Background: a tipping bed hangs on two short pins, each held at one end only. The part wanted is the seat that grips the fixed end of the pin in the chassis.

1. The pin is 29.75 mm in diameter, must slide out by hand for service, and must not turn or creep when in use.
2. The seat is welded into 42.1 mm holes in two 8 mm plates. Measured from its inner end, the plates lie at 0 to 8 mm and 58 to 66 mm.
3. Between the plates the seat can be reached from above and below, best at 33 mm from the inner end.
4. The bed's load is 18 kN across the pin, 28.5 mm inboard of the inner end.
5. A post stands 25 mm ahead of the pin's axis.
6. Left and right pins must line up in spite of welding distortion.

Need: 600 a year.

The seat is a thick-walled sleeve, turned from S355 tube because it has to weld well. Its outside is 41.8 mm, which slides into the plates and clears the post by 4 mm.

Length is what resists the overhung load. At 70 mm, the pressure under the pin peaks at 18,000 ÷ (29.75 × 70) × (1 + 6 × 63.5 ÷ 70) = 56 MPa at the inner end. The same length leaves 4 mm standing out of the outer plate for a weld.

The 30 mm bore gives the pin 0.25 mm of play. It is cut to size after welding, in line with its partner, and that removes the distortion. The wall is 5.9 mm. An 8.5 mm hole goes through both walls, 33 mm from the inner end, for an M8 bolt that also passes through the pin and stops it from turning and from sliding. Each end has 1 mm chamfers.

CAD program (FreeCAD, mm):

```python
"""Hinge boss."""

import FreeCAD as App
import Part
from FreeCAD import Vector

PIN_BORE = 30
HINGE_SLEEVE_D = 42
HINGE_SEAT_D = 41.8
HINGE_BOSS_L = 70
CROSS_BOLT_HOLE = 8.5
EAR_T = 8
CHASSIS_X = 420
RAIL = 50
RAIL_X = CHASSIS_X - RAIL / 2


def ring_section(bore, outside, length, edge):
    a, b = bore / 2, outside / 2
    return [(a + edge, 0), (b - edge, 0), (b, edge), (b, length - edge), (b - edge, length), (a + edge, length), (a, length - edge), (a, edge)]


HINGE_BOSS_SECTION = ring_section(PIN_BORE, HINGE_SEAT_D, HINGE_BOSS_L, 1)
HINGE_BOSS_X = CHASSIS_X - RAIL - EAR_T


def turned(section):
    points = [Vector(r, 0, z) for r, z in section]
    profile = Part.Face(Part.makePolygon(points + points[:1]))
    return profile.revolve(Vector(0, 0, 0), Vector(0, 0, 1), 360)


FORE = Vector(0, 1, 0)
BOSS_HOLES = [(Vector(0, HINGE_SLEEVE_D / 2, RAIL_X - HINGE_BOSS_X), -FORE, CROSS_BOLT_HOLE, HINGE_SLEEVE_D)]

piece = turned(HINGE_BOSS_SECTION)
for mouth, way, d, depth in BOSS_HOLES:
    piece = piece.cut(Part.makeCylinder(d / 2, depth, mouth, way))

result = piece
Part.show(result)
```
